The front of an indoor robot cart needs a cover that takes scrapes and comes off by itself for repair, 500 a year. Its top wall lies on a steel ledge 180 mm above the floor and 394 mm ahead of the cart's centre is the line of four M4 screws from above: seen from the front, 180 and 90 mm left of the middle, 90 and 150 mm right. A corner bumper begins 215 mm to the left, and a scanner needs the space beyond 180 mm to the right. Casters with 125 mm wheels, 32 mm wide, swivel behind it with 38 mm of trail, about axes 203 mm either side and 305 mm ahead of the centre. Two charging contacts, 31.75 mm across, come through in the middle at heights of 84 and 124 mm, reaching 428.7 mm ahead of the centre and at least 1 mm out of the cover. Keep 50 mm off the floor.

A large, shallow shell at 500 a year suits ABS sheet formed over a raised tool, then trimmed and drilled. ABS takes knocks, and with 3 mm the colour goes right through a scrape.

The shape follows what lies behind. A band 41 mm high runs the full 393 mm between bumper and scanner. Only the middle 216 mm goes down to 50 mm above the floor. Arches of 50 mm radius join the two and leave the casters room to swivel.

The tool needs 3 degrees of draft to let the part go. The fender is hung tilted by the same 3 degrees, so its top wall lies flat on the ledge. The outer edges have a 10 mm radius.

Four 4.5 mm holes take the screws, with 0.25 mm all round each. They are drilled square to the top wall, 13 mm from its rear edge: at 6 degrees from square, which is what the draft gives when it is taken the wrong way, they would lie 0.4 mm too far forward on its underside, and an M4 screw would foul them by 0.1 mm. Two 35 mm ports leave each contact about 1 mm at the tightest place, and with a depth of 40 mm the lower contact still stands 1.5 mm out at its lower edge.

The model, in FreeCAD:

```python
"""Front fender.

Seen from the front, X runs to the right and Y up; Z points ahead, out of the cover. The origin lies on the top wall's rear edge at the cart's middle,
381 mm ahead of the cart's centre and 183 mm above the floor. The part is drawn before it is tilted by its draft.
"""

import math
import FreeCAD as App
import Part
from FreeCAD import Vector

X = Vector(1, 0, 0)
CLEAR = {3: 3.4, 4: 4.5, 5: 5.5, 6: 6.6, 8: 9, 10: 11}
COVER_WALL, COVER_DRAFT = 3, 3
CLEARANCE, BAND_TOP, BAND_H = 50, 183, 41
FENDER_EDGE_R, FENDER_CORNER_R = 10, 12
END_RIM_Y, END_DEPTH, END_BAND, END_SKIRT, END_ARCH = 381, 40, (-215, 178), 108, 50
END_SCREW_Y, END_SCREWS = 394, (-180, -90, 90, 150)
PAD_Z = (84, 124)


def outline(points, radii):
    """A closed outline with rounded square corners."""
    arcs = []
    for i, (p, r) in enumerate(zip(points, radii)):
        u = (points[i - 1] - p).normalize()
        v = (points[(i + 1) % len(points)] - p).normalize()
        centre = p + (u + v) * r
        arcs.append((p + u * r, centre - (u + v).normalize() * r, p + v * r))
    edges = []
    for i, (start, middle, end) in enumerate(arcs):
        edges.append(Part.LineSegment(arcs[i - 1][2], start).toShape())
        edges.append(Part.Arc(start, middle, end).toShape())
    return Part.Wire(edges)


def drill(shape, plane, spots, d, start, end):
    """Cuts round holes between two offsets of a plane."""
    tools = [Part.makeCylinder(d / 2, end - start, Vector(x, y, start)).transformed(plane.toMatrix()) for x, y in spots]
    return shape.cut(tools)


def fender_outline(band, skirt, arch, inset, z):
    """A band with a skirt between two wheel arches; the band's top edge lies at y = 0."""
    left, right, half = band[0] + inset, band[1] - inset, skirt - inset
    waist, bottom = inset - BAND_H, inset + CLEARANCE - BAND_TOP
    corner_r, arch_r = FENDER_CORNER_R - inset, arch + inset
    points = [(left, -inset), (left, waist), (-half, waist), (-half, bottom), (half, bottom), (half, waist), (right, waist), (right, -inset)]
    radii = [corner_r, corner_r, arch_r, corner_r, corner_r, arch_r, corner_r, corner_r]
    return outline([Vector(x, y, z) for x, y in points], radii)


def fender_body(band, skirt, arch, depth, inset):
    """A solid fender with its sides leaning in and its front edge rounded."""
    height = depth - inset
    lean = height * math.tan(math.radians(COVER_DRAFT))
    rear = fender_outline(band, skirt, arch, inset, 0)
    front = fender_outline(band, skirt, arch, inset + lean, height)
    body = Part.makeLoft([rear, front], True, True)
    front_edges = [e for e in body.Edges if e.CenterOfMass.z > height - 0.01]
    return body.makeFillet(FENDER_EDGE_R - inset, front_edges)


END_FENDER = (END_BAND, END_SKIRT, END_ARCH, END_DEPTH)
FENDER_TOP = App.Placement(Vector(0, 0, 0), App.Rotation(X, 90 + COVER_DRAFT))  # lies in the drafted top wall, so that the holes are square to it
END_FENDER_HOLES = [(x, END_SCREW_Y - END_RIM_Y) for x in END_SCREWS]
PAD_PORTS, PAD_PORT_D = [(0, z - BAND_TOP - 1.5) for z in PAD_Z], 35

part = fender_body(*END_FENDER, 0).cut(fender_body(*END_FENDER, COVER_WALL))
part = drill(part, FENDER_TOP, END_FENDER_HOLES, CLEAR[4], -1, 2 * COVER_WALL)
part = drill(part, App.Placement(), PAD_PORTS, PAD_PORT_D, END_DEPTH - 2 * COVER_WALL, END_DEPTH + 1)

result = part
Part.show(result)
```
